Every axis of a dispensing robot finds its zero when something on the carriage enters a slotted optical switch. Design that something.

Measure x outward from the carriage's end face, y from the axis's middle plane, and depth down from the carriage's underside.

- The underside has M3 threads at x = −17.5 and −8.5, y = 8.5.
- At the end of travel the switch's middle is at x = 15. Its slot is 5 mm wide about y = 14.5, with arms from 4 to 13 mm deep and a floor at 13 mm.
- A pulley passes below: its top is 3.5 mm deep and reaches out to y = 10. The motor's shaft stands out of it, up to 2 mm below the underside, and reaches out to y = 4.
- A wall of the carriage stands at y = 18.
- The switch must be covered shortly before the carriage meets its stop.
- No load but its own inertia; 800 a year.

The job needs a thin opaque blade on a flat foot, so one piece of 1 mm DC01 sheet is laser-cut, folded once and zinc-plated.

The foot lies under the carriage on two M3 screws. One millimetre of sheet and a 1.65 mm button head reach 2.65 mm down, which passes over the pulley at 3.5 mm. The shaft's end, at 2 mm, is higher than that, so the heads must pass beside it: they begin at y = 5.65, and the shaft ends at y = 4.

The blade hangs at y = 14 to 15, in the middle of the slot, with 2 mm free on each side. It reaches 10 mm down, so it overlaps the switch's arms by 6 mm and stays 3 mm off the slot's floor.

It runs 18 mm past the carriage, 3 mm beyond the switch's middle, so the switch is covered before the stop is met. The projecting part begins 3 mm below the carriage's underside, which keeps its upper edge out of the bend.

The model, in FreeCAD:

```python
"""Home flag."""

import math

import FreeCAD as App
import Part
from FreeCAD import Vector

RIGHT = Vector(1, 0, 0)
CLEAR = {3: 3.4, 4: 4.5, 5: 5.5, 6: 6.6, 8: 9}
SWITCH_Y = 14.5
FLAG_T, FLAG_TAB, FLAG_REACH, FLAG_W, FLAG_H = 1, (-22, -4), 18, 10, 10
FLAG_SCREWS = [(x, SWITCH_Y - 6) for x in (-17.5, -8.5)]


def folded(x, outside, t):
    """The section of the bent sheet, drawn in (y, z) at x; the inside radius is t."""
    r = 2 * t
    y, z = outside - r, -r  # centre of the bend

    def bend(radius):
        mid = radius * math.sqrt(0.5)
        return Vector(x, y + radius, z), Vector(x, y + mid, z + mid), Vector(x, y, z + radius)

    outer, inner = bend(r), bend(t)
    outer_foot, inner_foot = Vector(x, outside, -FLAG_H), Vector(x, outside - t, -FLAG_H)
    outer_end, inner_end = Vector(x, outside - FLAG_W, 0), Vector(x, outside - FLAG_W, -t)
    edges = [
        Part.LineSegment(outer_foot, outer[0]).toShape(),
        Part.Arc(*outer).toShape(),
        Part.LineSegment(outer[2], outer_end).toShape(),
        Part.LineSegment(outer_end, inner_end).toShape(),
        Part.LineSegment(inner_end, inner[2]).toShape(),
        Part.Arc(*reversed(inner)).toShape(),
        Part.LineSegment(inner[0], inner_foot).toShape(),
        Part.LineSegment(inner_foot, outer_foot).toShape(),
    ]
    return Part.Face(Part.Wire(edges))


outside = SWITCH_Y + FLAG_T / 2
flag = folded(FLAG_TAB[0], outside, FLAG_T).extrude(RIGHT * (FLAG_TAB[1] - FLAG_TAB[0]))
blade = Part.makeBox(
    FLAG_REACH - FLAG_TAB[1], FLAG_T, FLAG_H - 3 * FLAG_T,
    Vector(FLAG_TAB[1], outside - FLAG_T, -FLAG_H),
)
flag = flag.fuse(blade).removeSplitter()
for x, y in FLAG_SCREWS:
    flag = flag.cut(Part.makeCylinder(CLEAR[3] / 2, FLAG_T, Vector(x, y, -FLAG_T)))

result = flag
Part.show(result)
```
